The outer half of each wing on our model glider is hollowed from below to save mass. Something has to close it and keep the underside smooth.

Datum: the aft inboard corner of the recess round the hollows. The recess has a flat floor under the wing's curved underside: it is about 0.15 mm deep at the datum, and up to 1.6 mm near the outboard end of its aft edge. Its aft edge runs 489.9 mm outboard, square to both ends. It is 140.4 mm wide inboard and 89.4 mm outboard. Inside it a flat land about 3 mm wide runs round the edge, and ribs cross it every 82 mm.

A servo lies in the wing from 41 to 73 mm forward of the datum and from 108 to 138 mm outboard. It must go in and out with this part in place, and its arm works below the surface. There is foam round it to bond to.

Air loads reach 250 Pa either way. Left and right wings are mirror images. 24,000 a year; every gram counts.

The ribs carry the shape, so the cover only has to span 82 mm against 250 Pa. A film in tension does that. I choose polyester (PET), 0.05 mm thick, glued to the land and the ribs. It weighs 548 cm² × 0.005 cm × 1.38 g/cm³ = 3.8 g, and twice the thickness would add as much again on each wing.

The outline stays 0.2 mm inside the recess all round, so that it drops in without trimming. A window of 38 x 34 mm leaves at least 1 mm round the servo for fitting and replacing it, and lets the arm through. All corners, also the window's, have a radius of 1.5 mm, because film tears from a sharp one.

The sheet is flat and has no face of its own, so one die cuts it for both wings: on the left it is turned over.

On a flat floor the film lies up to 1.5 mm inside the foam round it, and leaves a step. So I ask the wing's designer for a floor that, with its land and ribs, follows the curve of the underside at a depth of 0.15 mm, which the film and 0.1 mm of glue fill. Until the wing's mould has that floor, the underside is not smooth. The sheet is cut flat and bends to it: a curve that rises 1.5 mm over 140 mm is only 8 × 1.5² / (3 × 140) = 0.04 mm longer than the straight line, and the outline has 0.2 mm to spare on each side.

CAD program (FreeCAD, mm):

```python
"""Outer cover, flat as it is cut, and placed as on the right wing, where it bends to the curve of the underside once the recess's floor follows that curve; the floor is still flat.

The origin is the sheet's forward inboard corner before rounding, 140.2 mm forward and 0.2 mm outboard of the brief's datum.
x runs aft, y outboard, and z from the outer face into the wing.
"""

import math
import FreeCAD as App
import Part
from FreeCAD import Vector

AILERON_ROD_Y = 540
COVER = 0.05
COVER_CORNER = 1.5
COVERS = {
    "outer": ([(321, 400.5), (461, 400.5), (461, 890), (372, 890)], (113.8, 114.2, 116.9)),
}
SERVO_WINDOW = (-24, 14, 17)  # in a cover, about the servo: forward, aft, and to each side
ARM_Z = 12.75
WING_SERVO_X = 410
Z_BEND = 7.2


def cover_seat(name):
    """The origin and the axes of a cover's outer face, whose z points into the foam; and the cover's corners on it."""
    outline, heights = COVERS[name]
    a, b, c = (Vector(*p, h) for p, h in zip(outline, heights))
    x_dir = (b - a).normalize()
    z_dir = (b - a).cross(c - a).normalize()
    y_dir = z_dir.cross(x_dir)
    corners = [Vector(x, y, a.z - (z_dir.x * (x - a.x) + z_dir.y * (y - a.y)) / z_dir.z) for x, y in outline]
    return a, x_dir, y_dir, corners


def servo_window():
    """Its x and y, as on the right wing."""
    ahead, aft, half = SERVO_WINDOW
    y = AILERON_ROD_Y - (Z_BEND / 2 + ARM_Z)
    return (WING_SERVO_X + ahead, WING_SERVO_X + aft), (y - half, y + half)


def rounded_sheet(points):
    """A sheet with the given corners, each rounded."""
    arcs = []
    for i, p in enumerate(points):
        back = (points[i - 1] - p).normalize()
        on = (points[(i + 1) % len(points)] - p).normalize()
        half = back.getAngle(on) / 2
        setback = COVER_CORNER / math.tan(half)
        middle = p + (back + on).normalize() * (COVER_CORNER / math.sin(half) - COVER_CORNER)
        arcs.append((p + back * setback, middle, p + on * setback))
    edges = []
    for i, arc in enumerate(arcs):
        edges.append(Part.LineSegment(arcs[i - 1][2], arc[0]).toShape())
        edges.append(Part.Arc(*arc).toShape())
    return Part.Face(Part.Wire(edges)).extrude(Vector(0, 0, COVER))


origin, x_dir, y_dir, corners = cover_seat("outer")


def flat(p):
    return Vector((p - origin).dot(x_dir), (p - origin).dot(y_dir), 0)


sheet = rounded_sheet([flat(p) for p in corners])

(x0, x1), (y0, y1) = servo_window()
centre = flat(Vector((x0 + x1) / 2, (y0 + y1) / 2, origin.z))
dx, dy = (x1 - x0) / 2, (y1 - y0) / 2
window = rounded_sheet([centre + Vector(x, y, 0) for x, y in ((-dx, -dy), (dx, -dy), (dx, dy), (-dx, dy))])

result = sheet.cut(window)
Part.show(result)
```
